This hub joins a track's drive wheel to its shaft on a robot that cleans solar panels. 600 are needed a year.

Positions run outward from the shaft's shoulder.
- Shaft: 22 mm diameter, with a 6 × 6 × 28 mm key centred at 18 mm. A circlip groove starts at 38 mm.
- Wheel: two moulded halves with 4 mm webs and 40.2 mm centre bores. Their seating faces lie at 9 and 21 mm, and the belt's 10 mm guide rib runs between the halves.
- Each half has four holes for M6 screws on a 32 mm radius. The two patterns are turned 45° to each other.
- A bearing of 42 mm outside diameter starts at 41 mm. A puller must reach behind its outer ring.
- Torque: 12 N m continuous, 24 N m peak, both ways.
- Wet, dusty outdoor use.

The hub has to centre two wheel halves, hold them 12 mm apart and pass 24 N m from a key. I turn it from 6061 bar, since every locating face is round, and broach the keyway.

A 78 mm flange, 12 mm thick, sets the gap and leaves 1 mm each side of the belt's rib. A 40 mm pilot on either side centres the halves. Eight M6 threads go through the flange, so each half has its own four and no two screws meet in one hole.

The hub is 38 mm long and fills the shaft from shoulder to circlip. At peak the key presses with 24 / 0.011 = 2.2 kN on about 2.5 × 22 mm of keyway. That is 40 MPa, which 6061-T6 carries easily. The outer end is reduced to 34 mm, so that puller jaws can pass behind the 42 mm bearing.

The part in CadQuery (millimetres):

```python
"""Drive hub. z runs outward from the middle of the flange; the shaft's shoulder lies at z = -15."""

import cadquery as cq

EDGE = 0.5  # lead-in chamfer of turned pieces
TRACK_Y = 270
WHEEL_PILOT, WHEEL_BOLT_R, WHEEL_BOLTS, WHEEL_BOLT_START = 40, 32, 4, 22.5  # 11 teeth from screw to screw, so the teeth of two halves always line up
HUB_FLANGE_D, HUB_FLANGE_T = 78, 12
SHAFT_Y = 210
SHAFT_HUB = 45
SHAFT_CLIP = 83
HUB_START = SHAFT_Y + SHAFT_HUB - TRACK_Y
HUB_OUTSIDE = [(WHEEL_PILOT, -HUB_FLANGE_T / 2), (HUB_FLANGE_D, HUB_FLANGE_T / 2), (WHEEL_PILOT, 12), (34, HUB_START + SHAFT_CLIP - SHAFT_HUB)]  # a puller reaches behind the bearing
HUB_BORE = 22
HUB_KEYWAY = 13.8


def contour(start, rows, inside=False):
    """(radius, z) along one side of a turned piece, with each outside corner chamfered."""
    way, points = -1 if inside else 1, []
    for k, (d, end) in enumerate(rows):
        steps = [way * (d - rows[j][0]) / 2 if 0 <= j < len(rows) else 9 for j in (k - 1, k + 1)]
        low, high = (EDGE if step > 1.2 else 0.2 if step > 0.4 else 0 for step in steps)
        points += [(d / 2 - way * low, start), (d / 2, start + low)] if low else [(d / 2, start)]
        points += [(d / 2, end - high), (d / 2 - way * high, end)] if high else [(d / 2, end)]
        start = end
    return points


def turned(start, outside, inside):
    """Revolves a stepped piece about z."""
    bore = contour(start, inside, True)
    return (
        cq.Workplane("XZ")
        .polyline(contour(start, outside) + bore[::-1])
        .close()
        .revolve(360, (0, 0, 0), (0, 1, 0))
    )


def keyway(width, reach):
    return cq.Workplane("XY").box(reach, width, 200, centered=(False, True, True))


hub = (
    turned(HUB_START, HUB_OUTSIDE, [(HUB_BORE, HUB_OUTSIDE[-1][1])])
    .cut(keyway(6, HUB_KEYWAY))
    .copyWorkplane(cq.Workplane("XY", origin=(0, 0, HUB_FLANGE_T / 2)))
    .polarArray(WHEEL_BOLT_R, WHEEL_BOLT_START, 360, 2 * WHEEL_BOLTS)
    .hole(6)
)

result = hub
```
